A swing arm's pivot is held at its outer end by an end plate. This piece carries that plate out from the hull and also props the side deck. 36 are needed a year.

Datum: s outward from the hull's middle, z up from the ground, u from the bracket's back, in mm.
- Hull flange at s = 218: three M6 screws at z 247, 261, 275 and 5 mm dowels at z 236, 286, all at u 9.
- End plate at s = 296: M6 at z 245, 284 and 5 mm dowels at z 236, 273, all at u 9.
- Deck underside at z = 438: M5 at s 229 and 276, u 9.
- Room: u 0 to 40. The arm's hub turns below, up to z 228.5.
- Load: 2.5 kN up or down together with 2.3 kN fore or aft, at s 299.5, u 24.3, z 205.5, when a wheel is knocked sideways.
- The two dowelled faces must keep the pivot bearings in line.
- Mud and rain.

The load wants a short, deep beam, and the deck only a light prop. I mill both from one 18 mm piece of 6061.

The beam runs from z 230, just over the arm's hub, to 293. Its root sees 204 N m upright (17 MPa) and 2,300 x 81.5 = 187 N m fore and aft (55 MPa). A pocket from the back leaves a 4 mm web between two 8 mm flanges. Bending reaches about 140 MPa there, and the low load adds twist, so it needs a test. The pocket stops 22 mm short of each end, so the M6 threads, 15 deep plus the drill's run, stay in whole metal.

The root's three screws stand in one line, 9 mm from the face's edge. Stainless M6, tightened to about 6.5 kN each, would hold 3 x 6.5 x 9 = 176 N m at most, against 187 N m fore and aft, with the upright 204 N m on top. The face would lift off the flange and the bearings lose their line. A wider foot would help one way only, as the room ends at u 0. So I fit root screws of class 10.9 steel, zinc-flake coated against the mud and tightened to 10 kN each. They hold 3 x 10 x 9 = 270 N m fore and aft and 10 x (17 + 31 + 45) = 930 N m upright, of which the knock takes 187/270 + 204/930 = 91%. The screws press the face on with 30,000 / (18 x 63) = 26 MPa, against 55 + 17 of bending, so one edge still eases open from just over a third of the full load, and the test must also show that the bearings keep their line.

Above the beam a sloping rib, thinned to 8 mm, rises to a head that spreads to s 286 under both deck screws.

The dowel holes are reamed to 4.98 for a press fit, 11 deep, so that the pins stay in this piece whenever the end plate comes off.

CAD program (CadQuery, mm):

```python
"""Outrigger LH. x runs out from the hull's middle (the brief's s), y up from the ground (its z), z from the bracket's back (its u). The beam carries the end plate, the head carries the deck."""

import cadquery as cq

PITCH = {3: 0.5, 4: 0.7, 5: 0.8, 6: 1, 8: 1.25}
TAP_DRILL = {3: 2.5, 4: 3.3, 5: 4.2, 6: 5, 8: 6.8}
DOWEL_TIGHT = 4.98
DOWEL_ROOM = 1
HULL_IN, SIDE_T = 194, 12  # half the width inside; side plate
HULL_OUT = HULL_IN + SIDE_T
DECK_Z = 450
DECK_T = 12
DECK_UNDER = DECK_Z - DECK_T
DECK_SCREWS = (229, 276)
FLANGE_T = 12
RIGGER_T, RIGGER_RIB, RIGGER_Z, RIGGER_END, RIGGER_SCREWS = 18, 8, (230, 293), 296, (247, 261, 275)
RIGGER_ROOT, RIGGER_WAIST = HULL_OUT + FLANGE_T, 388
END_SCREWS = (245, 284)
ROOT_DOWELS, END_DOWELS, DOWEL_SUNK = (236, 286), (236, 273), 10  # pressed into the outrigger, they keep the two pivot bearings in line


def drilled(plane, places, d, depth):
    """Plain holes, in a row along the plane's x; the plane's normal points from the mouth into the part."""
    return cq.Workplane(plane).pushPoints([(p, 0) for p in places]).circle(d / 2).extrude(depth)


def tapped(plane, places, m, depth):
    return drilled(plane, places, m, depth).union(drilled(plane, places, TAP_DRILL[m], depth + 2 * PITCH[m]))


def box_between(xs, ys, zs):
    return cq.Workplane("XY", origin=(xs[0], ys[0], zs[0])).box(
        xs[1] - xs[0], ys[1] - ys[0], zs[1] - zs[0], centered=False
    )


low, high = RIGGER_Z
corners = [
    (RIGGER_ROOT, low),
    (RIGGER_END, low),
    (RIGGER_END, high),
    (252, high),
    (RIGGER_ROOT + 6, RIGGER_WAIST),
    (286, DECK_UNDER - 14),
    (286, DECK_UNDER),
    (RIGGER_ROOT, DECK_UNDER),
]
rigger = cq.Workplane("XY").polyline(corners).close().extrude(RIGGER_T)
for (x, y), radius in zip(corners[3:6], (7, 9, 4)):
    rigger = rigger.edges(cq.selectors.NearestToPointSelector((x, y, RIGGER_T / 2))).fillet(radius)

rigger = rigger.cut(
    box_between((RIGGER_ROOT - 9, RIGGER_END), (high, RIGGER_WAIST + 4), (RIGGER_RIB, RIGGER_T))
)  # leaves the sloping rib
rigger = rigger.cut(
    box_between((RIGGER_ROOT + 22, RIGGER_END - 22), (low + 8, high - 8), (0, RIGGER_T - 4)).edges("|Z").fillet(7)
)

root = cq.Plane(origin=(RIGGER_ROOT, 0, RIGGER_T / 2), xDir=(0, 1, 0), normal=(1, 0, 0))
end = cq.Plane(origin=(RIGGER_END, 0, RIGGER_T / 2), xDir=(0, 1, 0), normal=(-1, 0, 0))
deck = cq.Plane(origin=(0, DECK_UNDER, RIGGER_T / 2), xDir=(1, 0, 0), normal=(0, -1, 0))

rigger = (
    rigger.cut(tapped(root, RIGGER_SCREWS, 6, 15))  # for steel screws of class 10.9, tightened to 10 kN each
    .cut(tapped(end, END_SCREWS, 6, 15))
    .cut(drilled(root, ROOT_DOWELS, DOWEL_TIGHT, DOWEL_SUNK + DOWEL_ROOM))
    .cut(drilled(end, END_DOWELS, DOWEL_TIGHT, DOWEL_SUNK + DOWEL_ROOM))
    .cut(tapped(deck, DECK_SCREWS, 5, 10))
)

result = rigger
```
